This cover closes the spring end of an air valve's body. Datum: spool axis at the body's end face, outward positive; mm.

- Body face: 25 wide, from 9.5 below the axis to 22.5 above. M3 threads, 6.8 deep, at ±9 across, 6 below and 19 above.
- The base's surface lies 9.5 below the axis and must not be touched.
- Bore 11.5; the valve's sleeve ends at -5.5 and may float 0.2.
- Return spring: outside 7.6, wire 0.6, seated at 3; up to 5.6 N.
- Spool nose, 6 across, needs a soft stop at -2.75; up to 110 N. The spool behind it, 8 across, then reaches -4.75.
- The spring's space must breathe without letting dust in. It holds no pressure.
- Gasket, 1.5 thick: a circle of radius 8 on the axis joined to one of radius 3.4, 11 above, with openings of radius 6.4 and 1.8 on the same centres.
- 50,000 a year, -5 to 60 °C.

With no pressure to hold, the cover can be a resin moulding that does several jobs at once. Acetal moulds accurately and takes the repeated stop load.

A spigot reaches 5.3 mm into the bore and leaves the sleeve its 0.2 mm of float. Inside it an annular room takes the spring, whose floor lies 3 mm outside the face.

A post of about 6 mm stands inside the spring. Its recess holds a urethane cushion 1.5 mm thick, 0.5 mm proud, with its face at -2.75 mm for the spool's nose. The post is cored from outside to keep its walls even.

A small hole leads from the spring room to a 3 mm seat for a sintered breather disc.

The plate is 7 mm thick, cored 2.5 mm deep from the end. Notched corners seat the screws at 4 mm, so M3 × 10 screws with washers engage 5 mm. The gasket's recess is 1.2 mm deep for 20% squeeze. The lower edge stays 0.3 mm above the base.

CAD program (CadQuery, mm):

```python
"""End cover. The origin is the middle of the body's end face, 6.5 above the spool axis; y points up, z outward."""

import math

import cadquery as cq

M3_CLEAR = 3.4
GASKET_SEAT = 1.2
BASE_H = 30
BODY_X1 = 25
VALVE_W = 25
VALVE_H = 32
MID_Z = BASE_H + VALVE_H / 2
SCREW_Y, SCREW_RISE, CORNER_NOTCH = 9, 12.5, 7.5
END_SCREWS = [(a * SCREW_Y, b * SCREW_RISE) for a in (-1, 1) for b in (-1, 1)]
SPOOL_Z, PILOT_Z = 39.5, 50.5
SPOOL_AT, PILOT_AT = (0, SPOOL_Z - MID_Z), (0, PILOT_Z - MID_Z)
BREATHER_D = 3
BREATHER_T = 1.5
BORE_D = 11.5
SLEEVE_L = 39
SLEEVE_FLOAT = 0.2
STROKE = 3.5
SPOOL_L = 37
SPOOL_NOSE = 2
CUSHION_D, CUSHION_T, CUSHION_SEAT = 4, 1.5, 1
SPOOL_X = -STROKE / 2
END_STOP_X = SPOOL_X + SPOOL_L / 2 + SPOOL_NOSE + STROKE
RETURN_X1 = 28
END_L, END_SEAT = 7, 4
HOUSING_GAP = 0.3  # over the base, so that the body alone bears on it
END_VENT_AT = (0, SPOOL_AT[1] - 3.7)


def turned(at, *profile):
    """A solid of revolution about an axis along z through at, from (radius, z) corners."""
    solid = cq.Workplane("XZ").polyline(profile).close().revolve(360, (0, 0, 0), (0, 1, 0))
    return solid.translate((at[0], at[1], 0))


def corner_notches(screws, inset):
    """The corners round screw heads; inset runs from a screw's axis to the notch's walls."""
    centres = [(x + x / abs(x) * 5, y + y / abs(y) * 5) for x, y in screws]
    side = 2 * inset + 10
    return cq.Sketch().push(centres).rect(side, side).reset().vertices().fillet(1.5)


def end_core(depth, taper):
    """The core's T-shaped pocket, narrowing downwards from the end."""
    x1, y1 = (VALVE_W - 4) / 2, (VALVE_H - 2 * CORNER_NOTCH - 4) / 2
    x2, y2 = (VALVE_W - 2 * CORNER_NOTCH - 4) / 2, VALVE_H / 2 - 2
    corners = [(-x1, -y1), (x1, -y1), (x1, y1), (x2, y1), (x2, y2), (-x2, y2), (-x2, y1), (-x1, y1)]
    outline = cq.Wire.makePolygon([cq.Vector(x, y, 0) for x, y in corners], close=True)
    outline = outline.fillet2D(1, outline.Vertices())
    bottom = outline.offset2D(-depth * math.tan(math.radians(taper)), "intersection")[0]
    return cq.Workplane(
        obj=cq.Solid.makeLoft(
            [
                outline.moved(cq.Location((0, 0, END_L))),
                bottom.moved(cq.Location((0, 0, END_L - depth))),
            ],
            True,
        )
    )


spigot = SLEEVE_L / 2 + SLEEVE_FLOAT - BODY_X1
floor = RETURN_X1 - BODY_X1
post = END_STOP_X + CUSHION_T - CUSHION_SEAT - BODY_X1

housing = cq.Sketch().rect(VALVE_W, VALVE_H - HOUSING_GAP).vertices().fillet(0.6)
cover = (
    cq.Workplane("XY", origin=(0, HOUSING_GAP / 2, 0))
    .placeSketch(housing)
    .extrude(END_L, taper=2)
)

notches = (
    cq.Workplane("XY", origin=(0, 0, END_SEAT))
    .placeSketch(corner_notches(END_SCREWS, CORNER_NOTCH + SCREW_Y - VALVE_W / 2))
    .extrude(END_L - END_SEAT, taper=-2)
)
cover = cover.cut(notches)

gasket = (
    cq.Workplane("XY")
    .pushPoints([SPOOL_AT])
    .circle(8 + 0.1)
    .extrude(GASKET_SEAT)
    .pushPoints([PILOT_AT])
    .circle(3.4 + 0.1)
    .extrude(GASKET_SEAT)
)
cover = cover.cut(gasket)

cover = cover.cut(end_core(2.5, 2))  # cored from the end

# spigot on the sleeve, spring room and cushion post
cover = cover.union(
    turned(
        SPOOL_AT,
        (0, spigot),
        (BORE_D / 2 - 0.2, spigot),
        (BORE_D / 2 - 0.1, GASKET_SEAT),
        (0, GASKET_SEAT),
    )
)
cover = cover.cut(
    turned(
        SPOOL_AT,
        (0, spigot),
        (4.45, spigot),
        (4.35, floor),
        (3.1, floor),
        (3, post),
        (CUSHION_D / 2, post),
        (CUSHION_D / 2, post + CUSHION_SEAT),
        (0, post + CUSHION_SEAT),
    )
)
cover = cover.cut(turned(SPOOL_AT, (0, 0), (1.1, 0), (1.2, END_L), (0, END_L)))

# vent of the spring room and seat of its breather
cover = cover.cut(
    turned(
        END_VENT_AT,
        (0, floor),
        (0.5, floor),
        (1, END_L - BREATHER_T),
        (BREATHER_D / 2, END_L - BREATHER_T),
        (BREATHER_D / 2, END_L),
        (0, END_L),
    )
)

screw_holes = cq.Workplane("XY").pushPoints(END_SCREWS).circle(M3_CLEAR / 2).extrude(END_L, both=True)
cover = cover.cut(screw_holes)

result = cover
```
